Outer cover for the base of a small toy robot. It hides wheels, gears and electronics, and the swaying torso passes through its top. Datum: floor at z = 0, robot's middle at x = y = 0, front towards -y.

- Stands on the base pan's rim at z = 10: radius 47.6, widened by circles of radius 24 about x = ±26.2.
- Held by 2.6 x 8 screws from below at (±32, -22) and (±33.5, 19). The pan's seats are at z = 25, in sockets 5.5 across, whose posts are 7.8 across and end at z = 26.2; 6.4 of each screw stands above the seat.
- Torso ball: centre z = 60, radius 22 in x and z, 17.3 in y. It sways about the y axis, up to 7 degrees each way. Above it the torso flares to 46 x 37 at z = 59.5.
- Clear inside: circuit board up to z = 38, 60 wide, from y = -33.5 to 1 and trimmed to radius 36; wheels 28 across about y = 20, z = 14, out to x = ±27.5; leads and plugs to z = 50 within radius 27; gear housing of radius 14.2 about y = 18, z = 35.9, 27 wide and 31 over its pin bosses.
- Base no more than 120 wide and 110 deep.
- Survives an 850 mm drop of the 320 g robot.
- 60,000 a year.

The cover has to be light, tough and good-looking in one piece, so I mould it in ABS. It is a dome with walls of about 2 mm, which spreads a blow better than flat sides. Arches and apron are thicker, so they would cool slowly and could show sink marks. The arches are 3.2 mm thick at their widest, because they tuck in below while the core must draw out downward, and about 3.9 mm toward their front and rear ends: there the room must be widened until 3.2 mm is left. The apron is about 3.6 mm thick: it must be hollowed from inside to about 2.2 mm. Both must be done before the mould is made; the model below still lacks them. The arches could still show sink marks at 3.2 mm, so the first mouldings must be looked over for them.

The inside follows the dome, with room for board, leads and gear housing. Four bosses hang from it and end at z = 25 in the pan's sockets. They are 5.2 mm across with 2.15 mm pilot holes, and point down, in line with the mould's opening. The cover can shift by 0.15 mm in the sockets, and it is tightest at the front two. A room of radius 43.1 mm at z = 25 would clear the pan's posts there by only 0.06 mm, so I make it 43.4 mm, which clears them by about 0.3 mm and leaves a wall of 1.9 mm. The front bosses clear the board, at its radius of 36 mm, by only 0.1 mm, so a shifted cover could press on it. The pan's sockets fix the bosses' place and size, so the board must be trimmed to radius 35.5 mm before the mould is made, which will make that gap 0.6 mm. I have asked its designer for this; until it is done, the gap is too small.

The top opening is cut to the shape of the torso's ball, 0.6 mm larger all round. The ball is round about the sway axis, so this gap does not change and no finger fits in.

The hem is 97 mm across and 3 mm thick at its foot, where the skirt takes knocks. In front it rises into a raised panel, with an apron above. Two arches bulge to 104 mm. They are widest at z = 17 and tuck in below, so the mould needs two side cores.

The part in CadQuery (millimetres):

```python
"""Skirt."""

import math
import cadquery as cq

FINE_DRAFT = 0.6  # ribs, bosses and bores
PILOT_D = 2.15
PILOT_DRAFT = 0.7
BOSS_D = 5.2
PAN_TOP = 10
PAN_R = 47.6
SKIRT_SCREWS = [(32, -22), (-32, -22), (33.5, 19), (-33.5, 19)]
SKIRT_SEAT_Z = 25
SKIRT_DOME = [(46.9, 10), (46.5, 17), (45.3, 25), (42.7, 33.5), (38.5, 41.5), (33.6, 47.6), (28, 52), (21.8, 54.8), (14, 56)]
SKIRT_HEM = [(48.5, 10), (47.6, 16), (46.8, 22), (45.5, 28)]
SKIRT_ROOM = [(45.5, 10), (44.6, 17), (43.4, 25), (40.5, 33), (36.6, 40.5), (32, 46.2), (26.8, 50.3), (21.1, 52.8), (14, 54)]  # at z = 25 it clears the pan's front posts
SKIRT_APRON = [(41.4, 35), (38.3, 42.5), (33.8, 49), (28, 53.8), (21.8, 56.3), (14, 57.2)]
APRON_PLAN = [(21.5, -9), (14, -42)]
HEM_TOP, PANEL_TOP, PANEL_HALF_LOW, PANEL_HALF_TOP = 15.8, 27, 17.2, 10  # the hem rises to a panel in front
ARCH_X, ARCH_Z, ARCH_RADII = 36, 17, (16, 23, 18)  # wheel arches
ARCH_ROOM = [(9, 13.1, 19.2), (15, 12.9, 19), (21, 12.4, 18.2), (26, 10.9, 16), (30, 8, 12), (32, 4.5, 7)]  # z and two radii
WAIST_GAP, APRON_RELIEF = 0.6, [(54.4, 21.1, 16.7), (58.4, 25.9, 20.3)]  # the apron's edge is eased for the sway: z and two radii
WAIST_Z = 60
BALL_R = 22
BALL_DEEP = 17.3


def both_sides(points):
    """An outline from the points of its +x side."""
    return [*((-x, y) for x, y in points), *points[::-1]]


def post(at, d, z0, z1, draft):
    """A round post of diameter d at z0, narrowing toward z1 by the draft."""
    high = z1 - z0
    return cq.Solid.makeCone(d / 2, d / 2 - high * math.tan(math.radians(draft)), high, cq.Vector(*at, z0), cq.Vector(0, 0, 1))


def turned(points):
    """A solid about z from its outer profile (radius, z), one curve through the points."""
    return (
        cq.Workplane("XZ")
        .spline(points)
        .lineTo(0, points[-1][1])
        .lineTo(0, points[0][1])
        .close()
        .revolve(360, (0, 0, 0), (0, 1, 0))
        .rotate((0, 0, 0), (0, 0, 1), 90)
    )


def spheroid(along, across, cut=0.98):
    """A spheroid about x, without its poles, and its seam at -z."""
    end = math.degrees(math.acos(cut))
    return (
        cq.Workplane("XZ")
        .moveTo(-along * cut, 0)
        .lineTo(-along * cut, -across * math.sqrt(1 - cut**2))
        .ellipseArc(along, across, 180 + end, 360 - end)
        .lineTo(along * cut, 0)
        .close()
        .revolve(360, (0, 0, 0), (1, 0, 0))
    )


def lofted(sections, x=0, ruled=False):
    """A solid through level ellipses, each given by z and two radii."""
    up, x_dir = cq.Vector(0, 0, 1), cq.Vector(1, 0, 0)
    return cq.Solid.makeLoft([cq.Wire.makeEllipse(a, b, cq.Vector(x, 0, z), up, x_dir) for z, a, b in sections], ruled)


def pilot(at, z0, z1):
    """The hole in which a screw cuts its thread, from its mouth at z0."""
    return post(at, PILOT_D, z0, z1, PILOT_DRAFT)


def boss(at, z0, z1=40):
    """A screw boss that ends at z0 and grows toward the wall at z1."""
    return post(at, BOSS_D, z0, z1, -FINE_DRAFT).cut(pilot(at, z0, z1))


hem = (
    cq.Workplane("XZ")
    .polyline(both_sides([(PANEL_HALF_LOW, HEM_TOP), (PANEL_HALF_TOP, PANEL_TOP)]))
    .close()
    .extrude(2 * PAN_R)
    .union(cq.Workplane("XY", origin=(0, 0, PAN_TOP - 1)).circle(3 * PAN_R / 2).extrude(HEM_TOP - PAN_TOP + 1))
    .intersect(turned(SKIRT_HEM))
)

room = turned(SKIRT_ROOM)
for side in (1, -1):
    room = room.union(lofted(ARCH_ROOM, side * ARCH_X))
for at in SKIRT_SCREWS:
    room = room.cut(boss(at, SKIRT_SEAT_Z, WAIST_Z))

apron = (
    cq.Workplane("XY", origin=(0, 0, SKIRT_APRON[0][1]))
    .polyline(both_sides(APRON_PLAN))
    .close()
    .extrude(WAIST_Z - SKIRT_APRON[0][1], taper=3)
)
apron = turned(SKIRT_APRON).intersect(apron).cut(lofted(APRON_RELIEF, ruled=True))

wide, long, high = ARCH_RADII
arch = spheroid(long, high).val().transformGeometry(cq.Matrix([[1, 0, 0, 0], [0, 1, 0, 0], [0, 0, wide / high, 0]]))
above_pan = cq.Workplane("XY", origin=(0, 0, PAN_TOP)).box(400, 400, 200, centered=(True, True, False))

waist_ball = (
    spheroid(BALL_DEEP + WAIST_GAP, BALL_R + WAIST_GAP, 0.995)
    .rotate((0, 0, 0), (0, 0, 1), 90)
    .translate((0, 0, WAIST_Z))
)

skirt = turned(SKIRT_DOME).union(hem).union(apron)
for side in (1, -1):
    place = cq.Plane(origin=(side * ARCH_X, 0, ARCH_Z), xDir=(0, 1, 0), normal=(side, 0, 0))
    skirt = skirt.union(cq.Workplane(obj=arch.moved(place.location)).intersect(above_pan))
skirt = skirt.cut(room).cut(waist_ball)

result = skirt
```
